The front half of a welding robot's forearm holds the bending wrist and its two motors. Datum: the bend axis and the forearm's mid-plane; 400 a year.

The rear joint is a flat face 303 mm behind the axis, with a Ø84 register, 12 mm deep, in the neighbour. On the near side a flat reducer, Ø62 spigot and Ø76 flange, seats 37 mm from the mid-plane. On the far side a 50 × 65 × 7 bearing starts at 36 mm. Between them the wrist is 52 mm wide. Its nose, Ø72 and at the tip Ø50, reaches 90 mm out and bends ±130°.

Two motors, 40 mm square and 92 mm long, lie across, 155 and 230 mm behind the axis. Each drives the wrist by a belt, one on each side, running 50 to 59 mm from the mid-plane on pulleys of Ø32. The motors' two cables come through the middle of the rear joint, in a Ø40 grommet. Belts need tensioning and dust covers. The rear joint takes 125 N m. Keep it light.

One light casting has to hold two bearing seats in line, so I sand-cast it in A356 with a core between the cheeks. The register for the reducer and the far bearing seat are bored from the same side.

The gap is 76 mm wide, 2 mm more than the nose on each side, and starts 88 mm behind the axis. At 130° the nose reaches back about 77 mm. Round cheeks stand inward to 28 mm and carry the seats, 2 mm from the wrist.

Behind the gap an open bay takes both motors crosswise. Their pads are milled 46 mm from the mid-plane, for slotted plates that tension the belts. Flat rims at 50 mm take the covers.

A spigot, a dowel and four M6 screws join the tube. At ±30 mm each screw sees 125 / (4 × 0.03) = 1 kN. They lean out by 12°, so a straight driver reaches them from the open sides.

CAD program (CadQuery, mm):

```python
"""Wrist fork."""

import math
import cadquery as cq

FOREARM = 695
LEAD_IN = 0.5
DRILL_POINT = 140
PITCH = {3: 0.5, 4: 0.7, 5: 0.8, 6: 1, 8: 1.25, 10: 1.5, 16: 1.5, 20: 1.5, 25: 1.5}  # fine from M16
TAP_DRILL = {3: 2.5, 4: 3.3, 5: 4.2, 6: 5, 8: 6.8, 10: 8.5, 16: 14.5, 20: 18.5, 25: 23.5}
CLEARANCE = {3: 3.4, 4: 4.5, 5: 5.5, 6: 6.6, 8: 9, 10: 11}
SLIP, WIDE_SLIP, TIGHT = 0.02, 0.08, 0.01  # play of a spigot in a bored register and in a milled one; interference of a bearing
MARK_WIDTH = 3
OVER = 1.5  # run-out of a drill


def facing(side, x=0.0, y=0.0):
    """A plane on a side of the fork, -1 near or 1 far; its normal points the way that the face looks."""
    return cq.Plane(origin=(x, y, 0), xDir=(1, 0, 0), normal=(0, side, 0))


def corners(width, height):
    return [(i * width / 2, j * height / 2) for i, j in ((1, 1), (-1, 1), (-1, -1), (1, -1))]


def holes(at, spots, d, depth, thread=0, tap=0.0):
    """Drilled holes, from the face at `at` downward."""
    r = (thread or d) / 2
    core = [(r, -tap), (d / 2, -tap)] if thread else []
    tip = depth + d / 2 / math.tan(math.radians(DRILL_POINT / 2))
    drill = (
        cq.Workplane("XZ")
        .polyline([(0, OVER), (r, OVER), *core, (d / 2, -depth), (0, -tip)])
        .close()
        .revolve(360, (0, 0, 0), (0, 1, 0))
        .val()
    )
    return cq.Workplane(at).pushPoints(spots).eachpoint(lambda loc: drill.moved(loc), True)


def threads(at, spots, size, engaged):
    tap = math.ceil(2 * (engaged + 1.6 * PITCH[size])) / 2
    return holes(at, spots, TAP_DRILL[size], tap + math.ceil(4 * PITCH[size]) / 2, size, tap)


THIN_SHEET = 3
GASKET = 0.8
DOWEL = (6, 14)
TUBE_END_X = 392
HALF_HEIGHT = 49
FORK_SPIGOT = (84, 4)
FORK_GROMMET = (40, 6)
FORK_WEB, FORK_SCREW_Y, FORK_SCREW_Z, SPLAY = 12.5, 43.5, 30, 12  # each pair leans out, so that a straight driver reaches it from the open side
FORK_DOWEL = [(22, 42)]
FORK_BACK, FORK_SIDE, FORK_WALL, FORK_ROOT, FORK_GAP = TUBE_END_X - FOREARM, 50, 6, -88, 38
CHEEK_R, CHEEK_Y, CHEEK_FILLET, BELT_ROOM_R, BELT_ROOM_Y = 45, 28, 2.5, 37, 44
COVER_RIM = 3
COVER_SCREW_R = 43
COVER_PITCH = 74
COVER_SPOTS = [(-k * COVER_PITCH, side * COVER_SCREW_R) for k in range(5) for side in (-1, 1)] + [(COVER_SCREW_R, 0), (-4 * COVER_PITCH, 0)]
BELT_PITCH = 5
PULLEY_TEETH = 18
BEND_BELT, TWIST_BELT = 400, 550
BEND_MOTOR_X, TWIST_MOTOR_X = (-(belt - PULLEY_TEETH * BELT_PITCH) / 2 for belt in (BEND_BELT, TWIST_BELT))
MOTOR_PLATE = (46, 70)
MOTOR_PLATE_Y = 46
PLATE_SLOTS = (24, 59)
BEND_SEAT_Y = -37
SIDE_BEARING = (50, 65, 7)
SIDE_BEARING_Y = 36
BEND_CASE = (76, 62)  # diameters of the flange and of the spigot


def rectangle(width, height, radius, spots=((0, 0),)):
    return cq.Sketch().push(list(spots)).rect(width, height).reset().vertices().fillet(radius)


def tongue(at, back, radius, corner=3.0):
    """A side of the fork: straight from `back`, round about the bend axis."""
    return (
        cq.Workplane(at)
        .moveTo(0, -radius)
        .threePointArc((radius, 0), (0, radius))
        .lineTo(back + corner, radius)
        .tangentArcPoint((-corner, -corner))
        .lineTo(back, -radius + corner)
        .tangentArcPoint((corner, -corner))
        .close()
    )


def fork_skin():
    out = FORK_SIDE + 2.5
    back, front = FORK_BACK + 14.5, FORK_ROOT - 8
    inward = facing(1, y=-out)
    # motor bay and belt room
    bay = (
        cq.Workplane(inward)
        .placeSketch(rectangle(front - back, 2 * (HALF_HEIGHT - FORK_WALL) + 1, 7, [((front + back) / 2, 0)]))
        .extrude(out, taper=1.1)
    )
    belt_room = tongue(inward, front - 10, BELT_ROOM_R + 0.3).extrude(out - BELT_ROOM_Y, taper=2)
    # bosses of the cover screws, and the pads of the motor plate
    boss_spots = [(x, math.copysign(COVER_SCREW_R - 1.6, z)) for x, z in COVER_SPOTS if FORK_BACK + 15 < x < FORK_ROOT]
    bosses = cq.Workplane(facing(-1)).placeSketch(rectangle(14, 12, 4, boss_spots)).extrude(out, taper=1.1)
    skin = (
        tongue(facing(-1), FORK_BACK - 7.5, HALF_HEIGHT + 1)
        .extrude(out, taper=1.1)
        .cut(bay)
        .cut(belt_room)
        .union(bosses)
        .mirror("XZ", union=True)
    )
    for side, motor_x in ((-1, BEND_MOTOR_X), (1, TWIST_MOTOR_X)):
        pads = rectangle(38, 22, 5, [(motor_x, -34.5), (motor_x, 34.5)])
        skin = skin.union(cq.Workplane(facing(side)).placeSketch(pads).extrude(MOTOR_PLATE_Y + 2.5, taper=1.1))
    return skin


def fork_gap():
    """The room in which the wrist swings, between two cheeks."""
    profile = (
        cq.Sketch()
        .polygon([
            (0, CHEEK_Y),
            (CHEEK_R - 1, CHEEK_Y),
            (CHEEK_R, FORK_GAP),
            (HALF_HEIGHT - 1, FORK_GAP),
            (HALF_HEIGHT - 1, FORK_GAP + 1),
            (0, FORK_GAP + 1),
            (0, CHEEK_Y),
        ])
        .vertices(cq.selectors.NearestToPointSelector((CHEEK_R - 1, CHEEK_Y, 0)))
        .fillet(2)
        .reset()
        .vertices(cq.selectors.NearestToPointSelector((CHEEK_R, FORK_GAP, 0)))
        .fillet(CHEEK_FILLET)
    )
    cheek = cq.Workplane("XY").placeSketch(profile).revolve(360, (0, 0, 0), (0, 1, 0))
    return (
        cq.Workplane("XY")
        .box(160, 2 * FORK_GAP, 120)
        .edges("|Z")
        .fillet(10)
        .translate((FORK_ROOT + 80, 0, 0))
        .cut(cheek)
        .cut(cheek.mirror("XZ"))
    )


fork = fork_skin().cut(fork_gap())

# cover faces
fork = fork.intersect(cq.Workplane("XY").box(800, 2 * FORK_SIDE, 200))

# motor plate pads, and the threads of the plate and cover screws
for side, motor_x in ((-1, BEND_MOTOR_X), (1, TWIST_MOTOR_X)):
    motor_at = facing(side, motor_x, side * MOTOR_PLATE_Y)
    fork = (
        fork.cut(cq.Workplane(motor_at).placeSketch(rectangle(56, MOTOR_PLATE[1] + 2, 5)).extrude(5))
        .cut(threads(motor_at, corners(*PLATE_SLOTS), 4, 12 - THIN_SHEET))
        .cut(threads(facing(side, y=side * FORK_SIDE), COVER_SPOTS, 4, 10 - (GASKET + COVER_RIM)))
    )

# reducer face and register
face_r = (BEND_CASE[0] + 1) / 2
register_r = (BEND_CASE[1] + SLIP) / 2
mouth_r = (BEND_CASE[1] - 0.5) / 2 + 0.8
reducer_seat = (
    cq.Workplane("XY")
    .polyline([
        (0, 1 - CHEEK_Y),
        (register_r, 1 - CHEEK_Y),
        (register_r, BEND_SEAT_Y + mouth_r - register_r),
        (mouth_r, BEND_SEAT_Y),
        (face_r, BEND_SEAT_Y),
        (face_r, -FORK_SIDE - 1),
        (0, -FORK_SIDE - 1),
    ])
    .close()
    .revolve(360, (0, 0, 0), (0, 1, 0))
)
case_screws = (
    cq.Workplane(facing(-1, y=OVER - CHEEK_Y))
    .polarArray(69 / 2, 18, 360, 10)
    .circle(3 / 2)
    .extrude(-BEND_SEAT_Y - CHEEK_Y + 2 * OVER)
)
fork = fork.cut(reducer_seat).cut(case_screws)

# bearing seat and trunnion clearance
bearing_r = (SIDE_BEARING[1] - TIGHT) / 2
trunnion_r = (SIDE_BEARING[1] - 2.4) / 2
bearing_seat = (
    cq.Workplane("XY")
    .polyline([
        (0, CHEEK_Y - 1),
        (trunnion_r, CHEEK_Y - 1),
        (trunnion_r, SIDE_BEARING_Y - 0.3),
        (bearing_r, SIDE_BEARING_Y - 0.3),
        (bearing_r, BELT_ROOM_Y - LEAD_IN),
        (bearing_r + LEAD_IN, BELT_ROOM_Y),
        (0, BELT_ROOM_Y),
    ])
    .close()
    .revolve(360, (0, 0, 0), (0, 1, 0))
)
zero_mark = cq.Workplane(facing(1, HALF_HEIGHT + 2, FORK_SIDE - 7)).slot2D(7, MARK_WIDTH).extrude(8)
fork = fork.cut(bearing_seat).cut(zero_mark)

# joint face and spigot
spigot_r, spigot_end = (FORK_SPIGOT[0] - WIDE_SLIP) / 2, FORK_BACK - FORK_SPIGOT[1]
joint_face = (
    cq.Workplane("XY")
    .polyline([
        (spigot_end, 0),
        (spigot_end, spigot_r - LEAD_IN),
        (spigot_end + LEAD_IN, spigot_r),
        (FORK_BACK, spigot_r),
        (FORK_BACK, 85),
        (FORK_BACK - 12, 85),
        (FORK_BACK - 12, 0),
    ])
    .close()
    .revolve(360, (0, 0, 0), (1, 0, 0))
)
harness_hole = cq.Workplane("YZ", origin=(FORK_BACK - 5, 0, 0)).circle(FORK_GROMMET[0] / 2).extrude(22)
joint_at = cq.Plane(origin=(FORK_BACK, 0, 0), xDir=(0, 1, 0), normal=(-1, 0, 0))
fork_dowel = holes(joint_at, [(y, -z) for y, z in FORK_DOWEL], DOWEL[0] + SLIP, DOWEL[1] / 2 + 1.5)
fork = fork.cut(joint_face).cut(harness_hole).cut(fork_dowel)

# fork screws: head notches and clearance holes, drawn along x and then splayed
grip = FORK_WEB / math.cos(math.radians(SPLAY))
notches = (
    cq.Workplane("ZX", origin=(5, -6, 0))
    .pushPoints([(-FORK_SCREW_Z, 0), (FORK_SCREW_Z, 0)])
    .slot2D(22, 10)
    .extrude(16)
)
ports = (
    cq.Workplane("YZ", origin=(-grip - OVER, 0, 0))
    .pushPoints([(0, -FORK_SCREW_Z), (0, FORK_SCREW_Z)])
    .circle(CLEARANCE[6] / 2)
    .extrude(grip + 2 * OVER)
)
fork_screws = (
    notches.union(ports)
    .rotate((0, 0, 0), (0, 0, 1), SPLAY)
    .translate((FORK_BACK + FORK_WEB, FORK_SCREW_Y, 0))
)
fork = fork.cut(fork_screws).cut(fork_screws.mirror("XZ"))

result = fork
```
